- Finger lever that releases a desk riser's two locked springs.
- Datum: its pivot pin, 5.95 mm across; x forward, z up.
- Two cable wires, 13 mm apart, hook on a 5 mm cross pin at 22 mm below the pivot. They pull rearwards with 80 N in all and need 20° of swing.
- The lever turns in a fixed channel 28 mm wide inside, with a washer 1.6 mm thick on each side. The channel's roof is at z = 15.5 mm, from x = −40 to 20 mm.
- Ahead of the channel, the underside of the riser's top is at z = 17 mm.
- A lift arm moves past 37 mm inboard of the lever's centre line; fingers must be kept from it.
- Finger force 50 N at most. Users will also lift the top by the lever, with up to 110 N.
- 20,000 a year.

Finger force sets the length. The wires need 80 × 22 = 1,760 N·mm, and a paddle that ends 85 mm from the pivot takes that with 33 N at its middle.

The lever is a channel 24 mm wide in 1.5 mm DC01, made in a progressive die. Both cheeks run down to hold the cross pin. From 22 mm ahead of the pivot the outer cheek is cut away, so fingers can reach under a paddle 19.5 mm wide. The inner cheek runs on to the tip, 22 mm deep, as a stop between the fingers and the arm.

Both ends of the swing need no extra parts. At rest a tail 20 mm behind the pivot meets the channel's roof. After 20° the tip lands on the board, so a 110 N lift goes into the top there and at the pivot, and bends the paddle to only about 12 MPa.

CAD program (FreeCAD, mm):

```python
"""Lever. A paddle; its inner cheek runs on as a stop that keeps the fingers from the arms. At rest its tail meets the fixed channel's roof.
Drawn about its pivot with the paddle level; at rest it is turned 15.6° from there, tip down."""

from math import acos, atan2, cos, degrees, hypot, radians, sin

import FreeCAD as App
import Part
from FreeCAD import Vector

LEVER_DROP = 17
LEVER_T, LEVER_W, LEVER_L, LEVER_WEB, LEVER_SWING = 1.5, 24, 85, 10.5, 20
PADDLE_AT, FINGER_STOP = 22, 22
PIN_HOLE = 6.3
WIRE_DROP = 22
WIRE_PIN = 5
LEVER_REST = LEVER_SWING + degrees(atan2(LEVER_WEB, LEVER_L) + acos(LEVER_DROP / hypot(LEVER_L, LEVER_WEB))) - 90  # squeezed, its tip meets the top


def polar(r, angle):
    return r * cos(radians(angle)), r * sin(radians(angle))


def bar(width, top, rim, radius):
    """A bar along x from z = rim up to z = top, its two upper edges rounded."""
    box = Part.makeBox(2 * LEVER_L, width, top - rim, Vector(-LEVER_L, -width / 2, rim))
    upper = [
        e for e in box.Edges
        if e.CenterOfMass.z > top - 0.01 and abs(e.CenterOfMass.y) > width / 2 - 0.01
    ]
    return box.makeFillet(radius, upper)


def channel(width, web, cheek):
    """A channel along x with its web on top at z = web, cut to the cheek's outline and pierced for the lever's pin."""
    t = LEVER_T
    rim = web - 2 * width
    pin = Part.makeCylinder(PIN_HOLE / 2, 2 * width, Vector(0, -width, 0), Vector(0, 1, 0))
    return (
        bar(width, web, rim, 2 * t)
        .cut(bar(width - 2 * t, web - t, rim - t, t))
        .common(cheek)
        .cut(pin)
    )


x, z = polar(1, LEVER_REST)
tail, low, stop = (LEVER_DROP - LEVER_T - LEVER_WEB * x) / z, -WIRE_DROP - 7, LEVER_WEB - FINGER_STOP
outline = [(-tail, LEVER_WEB), (-tail, 0), (-7, low), (7, low), (PADDLE_AT - 4, stop), (LEVER_L, stop), (LEVER_L, LEVER_WEB)]
points = [Vector(px, -LEVER_W, pz) for px, pz in outline]
cheek = Part.Face(Part.makePolygon(points + points[:1])).extrude(Vector(0, 2 * LEVER_W, 0))
corners = [
    e for e in cheek.Edges
    if abs(e.CenterOfMass.y) < 0.01 and e.CenterOfMass.z < LEVER_WEB - 0.01
]
cheek = cheek.makeFillet(3, corners)
cheek = cheek.cut(
    Part.makeCylinder(WIRE_PIN / 2, 2 * LEVER_W, Vector(0, -LEVER_W, -WIRE_DROP), Vector(0, 1, 0))
)

# the outer cheek ends where the fingers go in
opening = Part.makeBox(
    LEVER_L, LEVER_W, LEVER_L, Vector(PADDLE_AT, LEVER_W / 2 - 3 * LEVER_T, -LEVER_L / 2)
)
lever = channel(LEVER_W, LEVER_WEB, cheek).cut(opening).removeSplitter()
upright = [
    e for e in lever.Edges
    if abs(e.CenterOfMass.y - LEVER_W / 2 + 3 * LEVER_T) < 0.01
    and abs(e.tangentAt(e.FirstParameter).z) > 0.99
]
lever = lever.makeFillet(0.9 * LEVER_T, upright)

result = lever
Part.show(result)
```
